- First pinion of a servo's gear train, driven at up to about 24,000 rpm in both directions.
- Datum: the motor's front face, on its shaft axis, in mm.
- Motor: boss up to 0.7; shaft 0.8 across, ending at 2.55, its last 1.4 knurled.
- Case deck: from 0 to 1.0, with a 3.21 hole round the boss. The motor enters it from below with the pinion already on.
- Mating wheel: 48 teeth, module 0.2, 20° pressure angle, shift -0.55, 9.86 over the tips; axis 5.72 away, teeth from 1.4 to 2.3. It turns once for 5.33 turns of the motor.
- Torque 0.9 mN m in normal limits, 1.26 at a 4.8 V stall.
- Room air; light grease.
- 300,000 a year.

The ratio fixes nine teeth. On so small a pinion the trouble is the hub: the root is 1.42 mm across and the shaft 0.8, which leaves about 0.3 mm of wall to stand a press fit.

I add a collar, 2.6 across and 0.45 tall, below the teeth to keep that hub from splitting. It sits just above the motor's boss and ends 0.2 under the wheel, which overlaps it in plan. The bore is 0.76, so it presses onto the knurl by 0.04, and a chamfer leads the shaft in.

Injection-moulded PA6 fills the thin hub, and a tooth force of about 1 N asks little of it. Nylon swells in room air, so the teeth have 0.05 of backlash as moulded and 0.08 of root clearance. A positive shift of 0.3 thickens the tooth roots. The teeth run on above the wheel to the shaft's tip, where their ends are chamfered.

CAD program (CadQuery, mm):

```python
"""Motor pinion. Pressed on the knurl of the motor's shaft; the collar keeps the thin hub from splitting.
z = 0 is the collar's underside, 0.75 above the motor's front face."""

import math
import cadquery as cq

LEAD_IN = 0.3
MOTOR_CENTRES = 5.72
NYLON_TIP_CLEARANCE = 0.4  # in modules
STAGE_1 = dict(
    centres=MOTOR_CENTRES,
    module=0.2,
    pinion=9,
    shifts=(0.3, -0.55),
    tips=(2.33, 9.86),
    clearance=NYLON_TIP_CLEARANCE,
)
PRESSURE_ANGLE = 20
PINION_ROUND = 0.35
PRESS = 0.04
MOTOR_PINION_L = 1.8
COLLAR_D = 2.6
COLLAR_L = 0.45
MOTOR_SHAFT_D = 0.8


def level(z):
    return cq.Workplane("XY", origin=(0, 0, z))


def polar(r, angle):
    return (r * math.cos(math.radians(angle)), r * math.sin(math.radians(angle)))


def bore_section(d, z0, z1, lead_in=LEAD_IN):
    """The half section of a bore from z0 to z1, with a chamfer at its mouth z0."""
    way = math.copysign(lead_in, z1 - z0)
    points = [(0, z0), (d / 2 + lead_in, z0), (d / 2, z0 + way), (d / 2, z1), (0, z1)]
    return cq.Workplane("XZ").polyline(points).close()


def bore(d, z0, z1, x=0.0, y=0.0, lead_in=LEAD_IN):
    """A chamfered bore at x, y, as a solid to subtract."""
    return bore_section(d, z0, z1, lead_in).revolve(360, (0, 0, 0), (0, 1, 0)).translate((x, y, 0))


def end_chamfer(d, top, size=LEAD_IN):
    """The section that, revolved, chamfers the ends of teeth or serrations."""
    points = [(d / 2 - size, top), (d / 2 + size, top - 2 * size), (d / 2 + size, top)]
    return cq.Workplane("XZ").polyline(points).close()


def spur_outline(z, module, teeth, shift, tip_d, root_d, root_round=PINION_ROUND, gap_on_x=False):
    """Involute teeth with round roots. A tooth, or else a gap, lies on +x."""
    alpha = math.radians(PRESSURE_ANGLE)
    base_r, tip_r, root_r = module * teeth / 2 * math.cos(alpha), tip_d / 2, root_d / 2
    involute = lambda a: math.tan(a) - a
    thickness = math.pi / 2 + 2 * shift * math.tan(alpha)
    half = lambda r: math.degrees(thickness / teeth + involute(alpha) - involute(math.acos(min(base_r / r, 1))))
    foot_r = root_r + root_round * module
    start = max(base_r, foot_r)
    radii = [start + (tip_r - start) * f for f in (0, 0.1, 0.35, 0.65, 1)]
    pitch = 360 / teeth
    outline = level(z).moveTo(*polar(foot_r, gap_on_x / 2 * pitch - half(foot_r)))
    for k in range(teeth):
        middle = (k + gap_on_x / 2) * pitch
        rising, falling = ([polar(r, middle + side * half(r)) for r in radii] for side in (-1, 1))
        if foot_r < base_r:
            outline = outline.lineTo(*rising[0])
        outline = (
            outline.spline(rising[1:], includeCurrent=True)
            .threePointArc(polar(tip_r, middle), falling[-1])
            .spline(falling[-2::-1], includeCurrent=True)
        )
        if foot_r < base_r:
            outline = outline.lineTo(*polar(foot_r, middle + half(foot_r)))
        outline = outline.threePointArc(
            polar(root_r, middle + pitch / 2), polar(foot_r, middle + pitch - half(foot_r))
        )
    return outline.close()


def pinion_outline(z, stage, gap_on_x=False):
    root_d = 2 * (stage["centres"] - stage["clearance"] * stage["module"]) - stage["tips"][1]
    return spur_outline(
        z, stage["module"], stage["pinion"], stage["shifts"][0], stage["tips"][0], root_d, PINION_ROUND, gap_on_x
    )


result = (
    cq.Workplane("XY")
    .circle(COLLAR_D / 2)
    .extrude(COLLAR_L)
    .union(pinion_outline(COLLAR_L, STAGE_1).extrude(MOTOR_PINION_L - COLLAR_L))
    .cut(end_chamfer(STAGE_1["tips"][0], MOTOR_PINION_L).revolve(360, (0, 0, 0), (0, 1, 0)))
    .cut(bore(MOTOR_SHAFT_D - PRESS, 0, MOTOR_PINION_L))
)
```
